Design the housing into which a stepper motor's cable plugs. Datum: the flat top of the motor's body, and the middle of the row of contact pins; "front" is toward the shaft end.

- Eight 0.64 mm pins at 2.54 mm pitch rise 6 mm above the top. Their plastic bar, 20.3 x 2.54 mm, ends level with it.
- Plug nose: 20.8 x 4.9 mm, with a key 1.6 mm wide and 0.6 mm high on its rear side, 5 mm right of the middle as seen from the front. Its flange sits 7.1 mm up.
- The plug's latch is a loop hanging 4.25 mm behind the row. Its window is 4.2 mm wide, from 1.8 to 4.9 mm up. It must hold a 60 N pull.
- The body's wall has a notch, 23.2 mm wide at the front, from 9.27 mm ahead of the row to 3.6 mm behind it. This part must close it: liquid resin is poured inside.

Contacts run near 90 °C at 48 V. We need 20,000 a year.

Hot contacts and a latch under load point to PBT-GF30 V0, injection moulded: stiff, heat-resistant and flame-retardant.

The walls are 24 x 8.4 mm outside and 7 mm high, so the pins end about 1 mm below the rim. The pocket has 0.1 mm of play round nose and key, and a 30° lead-in 0.8 mm deep to guide a plug in.

A ramp on the rear wall catches the loop. It is 3.6 mm wide and stands out 0.7 mm, with a square underside 1.9 mm up. The loop bears on 3.6 x 0.65 mm, so 60 N gives 26 MPa. The slope above it lets the loop ride over.

A 22.8 mm tongue, 2.2 mm deep, fills the notch, and a 24 mm ledge covers its side edges. The ledge is hollow underneath: this keeps the wall even, and the resin that fills it roots the socket. The tongue has 0.2 mm of play at its sides and rear, and the pins' bar 0.1 mm all round in its opening. Liquid resin would leak through both gaps, so they are filled with sealant before it is poured.

The model, in build123d:

```python
"""Socket."""

import functools
import math
from build123d import *

BODY = 56.4
FRONT_CAP_L = 11.5
STACK_L = 52
REAR_CAP_AT = FRONT_CAP_L + STACK_L
OUTSIDE_DRAFT, INSIDE_DRAFT = 1.5, 3
POST_H = 6.4
BOARD_T = 1.6
BOARD_AT = REAR_CAP_AT + POST_H
WAYS = 8
WAY_PITCH = 2.54
PIN_ROW = 24.2
PIN_BACK = 1.5
PINS_AT = BOARD_AT + BOARD_T + WAY_PITCH / 2
SOCKET_W, SOCKET_D, SOCKET_H, SOCKET_R, SOCKET_DRAFT = 24, 8.4, 7, 0.8, 0.5
LEDGE_H, LEDGE_EDGE_R, LEDGE_L = 0.8, 0.4, PINS_AT - REAR_CAP_AT
TONGUE_W, TONGUE_H, SOCKET_WALL = 22.8, 2.2, 1.3
SOCKET_FLOOR = PIN_ROW + PIN_BACK + WAY_PITCH - BODY / 2
SOCKET_PLAY = 0.1
POCKET_R = 0.25
POCKET_LEAD_IN = 0.8  # at 30 degrees, round the keyway too
RAMP_W, RAMP_OUT, RAMP_FOOT, RAMP_LAND, RAMP_L = 3.6, 0.7, 1.9, 0.4, 2.4  # on the rear wall, for the plug's latch
PLUG_W = 20.8
PLUG_D = 4.9
KEY_X, KEY_W, KEY_H = 5, 1.6, 0.6


def slope(degrees):
    return math.tan(math.radians(degrees))


def drafted(corners, low, high, draft, radius=0):
    """A prism that has these corners (anticlockwise) at z = 0, and narrows upward by the draft."""
    points = [Vector(corner) for corner in corners]
    inward = [Vector(0, 0, 1).cross(b - a).normalized() for a, b in zip(points, points[1:] + points[:1])]
    leans = [(a + b) / (1 + a.dot(b)) * slope(draft) + Vector(0, 0, 1) for a, b in zip(inward[-1:] + inward, inward)]
    with BuildPart() as prism:
        loft([Face(Wire.make_polygon([point + lean * z for point, lean in zip(points, leans)])) for z in (low, high)], ruled=True)
        if radius:
            fillet(prism.edges().filter_by(lambda edge: abs(edge.tangent_at().Z) > 0.9), radius)
    return prism.part


def socket_pocket():
    """The room for the plug, with its keyway and a lead-in round both."""
    x, y, key = PLUG_W / 2 + SOCKET_PLAY, PLUG_D / 2 + SOCKET_PLAY, KEY_W / 2 + SOCKET_PLAY
    corners = [(-x, -y), (x, -y), (x, y), (KEY_X + key, y), (KEY_X + key, y + KEY_H), (KEY_X - key, y + KEY_H), (KEY_X - key, y), (-x, y)]
    with BuildPart() as pocket:
        add(drafted(corners, SOCKET_FLOOR, SOCKET_H, -SOCKET_DRAFT, POCKET_R))
        with Locations((0, 0, SOCKET_H - POCKET_LEAD_IN)):
            add(drafted(corners, 0, POCKET_LEAD_IN, -30))
    return pocket.part


def ledge_hollow():
    """The socket is cored out under its ledge; the resin fills this and roots it."""
    with BuildPart() as hollow:
        with BuildSketch(Plane.XY.offset(-TONGUE_H)):
            with Locations((0, -LEDGE_L + SOCKET_WALL)):
                RectangleRounded(TONGUE_W - 2 * SOCKET_WALL, LEDGE_L - SOCKET_D / 2 - SOCKET_WALL, SOCKET_R, align=(Align.CENTER, Align.MIN))
        extrude(amount=TONGUE_H + LEDGE_H - SOCKET_WALL, taper=INSIDE_DRAFT)
    return hollow.part


@functools.cache
def make_socket():
    tongue_l, wall = LEDGE_L + SOCKET_D / 2 - SOCKET_R, SOCKET_D / 2
    with BuildPart() as socket:
        with BuildSketch():  # the ledge reaches forward to the notch's front end
            with Locations((0, -LEDGE_L)):
                RectangleRounded(SOCKET_W, LEDGE_L, SOCKET_R, align=(Align.CENTER, Align.MIN))
        extrude(amount=LEDGE_H, taper=SOCKET_DRAFT)
        fillet(socket.edges().group_by(Axis.Z)[-1], LEDGE_EDGE_R)
        with BuildSketch():
            RectangleRounded(SOCKET_W, SOCKET_D, SOCKET_R)
        extrude(amount=SOCKET_H, taper=SOCKET_DRAFT)
        with BuildSketch():
            with Locations((0, -LEDGE_L)):
                Trapezoid(TONGUE_W, tongue_l, 90 - OUTSIDE_DRAFT, align=(Align.CENTER, Align.MIN))
        extrude(amount=-TONGUE_H)
        with BuildSketch(Plane.YZ):  # the ramp, with its catch square to the pull
            Polygon((wall - SOCKET_R, 0), (wall, 0), (wall, RAMP_FOOT), (wall + RAMP_OUT, RAMP_FOOT), (wall + RAMP_OUT, RAMP_FOOT + RAMP_LAND),
                    (wall - SOCKET_PLAY, RAMP_FOOT + RAMP_LAND + RAMP_L), (wall - SOCKET_R, RAMP_FOOT + RAMP_LAND + RAMP_L), align=None)
        extrude(amount=RAMP_W / 2, both=True)
        add([ledge_hollow(), socket_pocket()], mode=Mode.SUBTRACT)
        Box(WAYS * WAY_PITCH + 2 * SOCKET_PLAY, WAY_PITCH + 2 * SOCKET_PLAY, 2 * TONGUE_H, mode=Mode.SUBTRACT)  # for the header's bar
    return socket.part


result = make_socket()
```
